Behind the back panel of a ball launcher, a gear train drives a pickup wheel, and this part closes the train in and carries the wheel's bearing. From the wheel's axis on the panel's rear face (sideways, up), it seats on four bosses 11.5 mm behind at (32, −30), (32, 76), (−46, −28) and (−49, 18), holds 4 mm gear dowels at (−15.6, 33.4) and (−22.6, 59.6), and offers a motor's bracket two seats level with the face at (−42.1, 49.7) and (−42.1, 83.7). The main gear has a bore that tapers from 9.25 mm at 11.3 behind to 8.7 mm at 16.3 in front of the face, and the wheel's 2.5 mm web, with a 7.5 mm hole, follows it and must be kept on; balls push the wheel with up to 17 N, 29 mm in front of the face. The green gear, on the first dowel, has a 2.6 mm gate pad 9 mm from its axis that ends 11.3 mm behind the face, and the gate's stub on it needs a groove 0.8 mm deep in this part. A hopper wall stands 17.8 mm behind, dust must stay out, and we build 5,000 units a year.

The push acts 40.5 mm in front of the plate's seat, so the shaft's root decides. I mould the shaft in one with the ABS plate, which saves a steel shaft and its fitting. It is 9 mm thick at the root and cored to 4.6 from behind, so the wall there is 2.2 mm and doesn't sink. The bending stress is 17 x 40.5 / 67 = 10 MPa, well within ABS. Its 7 mm tip passes the wheel's web and takes a 3.5 mm screw over a 9 mm washer, which keeps wheel and gear on. The washer is needed: the screw's own head, about 7 mm across, would slip through the web's 7.5 mm hole.

Three crossing ribs, 72 mm long and 3 mm high, spread the load over the 2.5 mm plate. With them the part ends 17 mm behind the panel's face, inside the 17.8 available. A 2 mm rim runs round the edge and ends 0.2 mm short of the panel, against dust. Blind sockets take the dowels, which are shut in once the plate is screwed on. Two posts, 11.5 mm high, carry the motor's bracket.

The model, in build123d:

```python
"""Feed plate. x and z are measured from the wheel's axis, y toward the rear; the panel's rear face is at y = 75."""

import math
from functools import cache
from build123d import *

WALL, THIN, THICK = 2.5, 2, 3
DRAFT = 1
RIB_DRAFT = 0.6
PILOT = {2.2: 1.8, 2.9: 2.4, 3.5: 2.9, 4.2: 3.5}  # at the mouth, for thread-forming screws in plastic
SCREW_HOLE = 3.2
BOSS_D = 6.4
PANEL_BACK_Y = 75
RIB_T = 1.6
MODULE = 0.8
PINION_TEETH, YELLOW_TEETH, GREEN_TEETH, MAIN_TEETH = 12, 40, 56, 80
GREEN_ANGLE, YELLOW_ANGLE, MOTOR_ANGLE = 115, 105, 160  # each from the gear before
GATE_PAD_R, GATE_PAD_D, GATE_ROOM = 9, 2.6, 0.8  # a pad on each transfer gear's web keeps the gate's vestige off the thrust faces; the plate is relieved so deep over the green gear's
POST_D = 4
POST_L = 16
POST_Y = 74.5
PLATE_Y, PLATE_BOX = 86.5, (-58, -42, 42, 92)
PLATE_RIBS, PLATE_RIB_L = 3, 72
PLATE_SCREWS = [(32, -30), (32, 76), (-46, -28), (-49, 18)]
SHAFT_D = 9
SHAFT_END_Y = 58.8
SHAFT_TIP_D = 7
WHEEL_WEB_Y = 56
BRACKET_SCREWS = 34


def polar(radius, angle, start=(0, 0)):
    return (start[0] + radius * math.cos(math.radians(angle)), start[1] + radius * math.sin(math.radians(angle)))


def rise(run, angle):
    return run * math.tan(math.radians(angle))


GREEN_AT = polar(MODULE * (MAIN_TEETH + PINION_TEETH) / 2, GREEN_ANGLE)
YELLOW_AT = polar(MODULE * (GREEN_TEETH + PINION_TEETH) / 2, YELLOW_ANGLE, GREEN_AT)
MOTOR_AT = polar(MODULE * (YELLOW_TEETH + PINION_TEETH) / 2, MOTOR_ANGLE, YELLOW_AT)
BRACKET_POSTS = [(MOTOR_AT[0], MOTOR_AT[1] + s * BRACKET_SCREWS / 2) for s in (-1, 1)]


def facing(y):
    """Sketches in x, z; a positive amount goes toward the front."""
    return Plane.XZ.offset(-y)


def rounded_path(points, radii, closed=False):
    """Straights through the points, with an arc at each corner that has a radius."""
    points, runs = [Vector(p) for p in points], []
    for k, (p, r) in enumerate(zip(points, radii)):
        if not r:
            runs.append([p])
            continue
        a, b = (points[k - 1] - p).normalized(), (points[(k + 1) % len(points)] - p).normalized()
        half = math.radians(a.get_angle(b)) / 2
        runs.append([p + a * r / math.tan(half), p + (a + b).normalized() * (r / math.sin(half) - r), p + b * r / math.tan(half)])
    edges = []
    for run, after in zip(runs, runs[1:] + [runs[0] if closed else None]):
        edges += [Edge.make_three_point_arc(*run)] if len(run) == 3 else []
        edges += [Edge.make_line(run[-1], after[0])] if after else []
    return Wire(edges)


def outline(corners, inset=0, mode=Mode.ADD):
    """A polygon of corners (u, v) or (u, v, radius) in the open sketch, its sides moved in by inset."""
    given = [Vector(c[:2]) for c in corners]
    turning = Vector(0, 0, math.copysign(1, sum(a.cross(b).Z for a, b in zip(given, given[1:] + given[:1]))))
    inward = [turning.cross(b - a).normalized() for a, b in zip(given, given[1:] + given[:1])]
    points, radii = [], []
    for k, corner in enumerate(corners):
        a, b = inward[k - 1], inward[k]
        points.append(given[k] + (a + b) * inset / (1 + a.dot(b)))
        radii.append(max(corner[2] - inset * math.copysign(1, a.cross(b).dot(turning)), 0) if corner[2:] and corner[2] else 0)
    add(Face(rounded_path(points, radii, closed=True)), mode=mode)


def drafted(part, amount, angle=DRAFT, mode=Mode.ADD):
    """Extrudes the pending sketch with its sides leaning in by the angle (out, if it is negative)."""
    plane = part.pending_face_planes[0]
    root = Plane(plane.origin, z_dir=plane.z_dir * math.copysign(1, amount))
    solids = extrude(amount=amount, mode=Mode.PRIVATE).solids()
    add([s.draft([f for f in s.faces() if abs(f.normal_at().dot(root.z_dir)) < 0.5], root, angle) for s in solids], mode=mode)


def posts(plane, spots, d, amount, angle=RIB_DRAFT, mode=Mode.ADD):
    """Round bosses, d across on the plane, that narrow by the angle."""
    way, tip = plane.z_dir * math.copysign(1, amount), d / 2 - rise(abs(amount), angle)
    roots = [Plane(plane.from_local_coords(spot), z_dir=way) for spot in spots]
    add([Solid.make_cone(d / 2, tip, abs(amount), r) if angle else Solid.make_cylinder(d / 2, abs(amount), r) for r in roots], mode=mode)


def holes(plane, spots, d, amount, angle=0):
    posts(plane, spots, d, amount, angle, Mode.SUBTRACT)


def pilots(plane, spots, screw, amount):
    """Pilot holes with a lead-in for thread-forming screws."""
    holes(plane, spots, PILOT[screw], amount, RIB_DRAFT)
    holes(plane, spots, PILOT[screw] + 0.7, math.copysign(0.5, amount), 45)


def plate_corners():
    x0, z0, x1, z1 = PLATE_BOX
    return [(x0, z0, 14), (x1, z0, 14), (x1, z1, 10), (x0, z1, 10)]


@cache
def make_feed_plate():
    tip_y = WHEEL_WEB_Y - 0.3
    with BuildPart() as plate:
        with BuildSketch(facing(PLATE_Y)):
            outline(plate_corners())
        extrude(amount=-WALL)
        with BuildSketch(facing(PLATE_Y)):  # the rim keeps dirt from the gears
            outline(plate_corners())
            outline(plate_corners(), THIN, Mode.SUBTRACT)
        drafted(plate, PLATE_Y - PANEL_BACK_Y - 0.2)
        posts(facing(PLATE_Y), [(0, 0)], SHAFT_D, PLATE_Y - SHAFT_END_Y)
        posts(facing(SHAFT_END_Y), [(0, 0)], SHAFT_TIP_D, SHAFT_END_Y - tip_y)
        pilots(facing(tip_y), [(0, 0)], 3.5, -12.5)
        with BuildSketch(facing(PLATE_Y + WALL)):  # ribs behind the shaft take the balls' push on the wheel
            Circle(SHAFT_D / 2)
            for k in range(PLATE_RIBS):
                SlotOverall(PLATE_RIB_L, RIB_T, rotation=90 + 180 * k / PLATE_RIBS)
        drafted(plate, -THICK)
        holes(facing(PLATE_Y + WALL + THICK), [(0, 0)], SHAFT_D - 4.4, 19 + THICK, RIB_DRAFT)
        posts(facing(PLATE_Y + WALL), [GREEN_AT, YELLOW_AT], POST_D + 4.5, -THICK)
        holes(facing(PLATE_Y), [GREEN_AT, YELLOW_AT], POST_D + 0.1, PLATE_Y - POST_Y - POST_L)  # the gears' dowels are shut in between plate and panel
        holes(facing(PLATE_Y), [GREEN_AT, YELLOW_AT], POST_D + 0.6, -0.5, 45)
        with BuildSketch(facing(PLATE_Y)):  # the green gear's gate pad runs over this groove
            with Locations(GREEN_AT):
                Circle(GATE_PAD_R + GATE_PAD_D)
                Circle(GATE_PAD_R - GATE_PAD_D, mode=Mode.SUBTRACT)
        drafted(plate, -GATE_ROOM, 45, Mode.SUBTRACT)
        posts(facing(PLATE_Y), BRACKET_POSTS, BOSS_D, PLATE_Y - PANEL_BACK_Y)
        pilots(facing(PANEL_BACK_Y), BRACKET_POSTS, 2.9, PANEL_BACK_Y - PLATE_Y)
        holes(facing(PLATE_Y), PLATE_SCREWS, SCREW_HOLE, -WALL)
    return plate.part


result = make_feed_plate()
```
